- One of two lugs that carry the foot of a rock breaker's lift cylinder on its swing post. This is the one without the pin's keeper.
- Measured ahead of the swing axis and above the floor, the 80 mm pin lies at 600 and 910 mm.
- It is welded to the outer face of the post's side plate, which is 20 mm thick, 135 mm from the arm's mid-plane, and ends 475 mm ahead of the axis.
- A 120 mm spacer round the pin is welded to the lug's inner face. A saddle nearer the cylinder helps to carry it.
- The cylinder pushes with up to 370 kN and pulls with up to 217 kN, half to each side. Its line turns from 6° below level to 89° above.
- 40 needed a year, for outdoor use.

The pin stands 125 mm ahead of the post, so the lug is a short bracket with a broad root. Its rear edge is 305 mm ahead of the swing axis, which gives 170 mm of overlap on the side plate for fillet welds.

I cut it from 25 mm S355 by laser. Half the push on an 80 × 25 mm bore is 92 MPa, even if the saddle takes nothing. The rounded head has a 100 mm radius, centred 25 mm ahead of the pin. That leaves 85 mm of metal ahead of the bore and 58 mm above it. The pull turns from one to the other, and at the thinner place 109 kN over two sections is 38 MPa.

The 80 mm bore is finished in line with the opposite lug after welding, because the heat would move two finished holes apart. This lug needs no keeper threads.

The part in build123d (millimetres):

```python
"""Far lift lug."""

import math
from types import SimpleNamespace
from build123d import *

LIFT_BASE = (600, 910)
MAIN_PIN = 80
CHEEK = 25
BIG_KEEPER = SimpleNamespace(length=130, width=46, thick=12, bite=10, bolt=16, pitch=96, offset=14, head=22, washer=(25.4, 17, 3.4))
KEEPER_WAY = dict(foot=20, elbow=180, wrist=-90, lift_base=180, lift_end=95, dip_base=70, dip_end=165, tilt_base=-125, tilt_end=-133)


def point(link, *xyz):
    return (link * Pos(*xyz)).position


def belt(*wheels):
    """An outline drawn anticlockwise round circles (x, y, radius). A negative radius is a hollow; (x, y) is a corner."""
    wheels = [(Vector(w[0], w[1]), w[2] if len(w) > 2 else 0) for w in wheels]
    spans = list(zip(wheels, wheels[1:] + wheels[:1]))
    headings = [math.atan2((b - a).Y, (b - a).X) + math.asin((r - s) / (b - a).length) for (a, r), (b, s) in spans]
    edges = []
    for k, ((a, r), (b, s)) in enumerate(spans):
        before, after = headings[k - 1], headings[k]
        side = lambda heading: Vector(math.sin(heading), -math.cos(heading))
        if r:
            turn = math.copysign(math.copysign(1, r) * (after - before) % math.tau, r)
            edges.append(Edge.make_three_point_arc(a + side(before) * r, a + side(before + turn / 2) * r, a + side(after) * r))
        edges.append(Edge.make_line(a + side(after) * r, b + side(after) * s))
    return Face(Wire(edges))


def plate(outline, thick, holes=(), cutouts=()):
    """A flat piece on XY: its outline, its cut-outs and its round holes (x, y, diameter)."""
    with BuildPart() as part:
        with BuildSketch():
            add(outline)
            for cutout in cutouts:
                add(cutout, mode=Mode.SUBTRACT)
        extrude(amount=thick)
        for x, y, diameter in holes:
            with Locations((x, y, thick)):
                Hole(diameter / 2)
    return part.part


def pivot(at, diameter, keeper_way=None, keeper=BIG_KEEPER):
    """The bore for a pin, and the two tapped holes for its keeper."""
    if keeper_way is None:
        return [(*at, diameter)]
    bolts = [point(Pos(*at) * Rot(Z=keeper_way), diameter / 2 + keeper.offset, s * keeper.pitch / 2) for s in (-1, 1)]
    return [(*at, diameter)] + [(b.X, b.Y, keeper.bolt) for b in bolts]


def keeper_way(key, near):
    return KEEPER_WAY[key] if near else None


near = False

x, z = LIFT_BASE

result = plate(belt((x + 25, z, 100), (330, z + 55, 25), (330, z - 85, 25)), CHEEK, pivot(LIFT_BASE, MAIN_PIN, keeper_way("lift_base", near)))
```
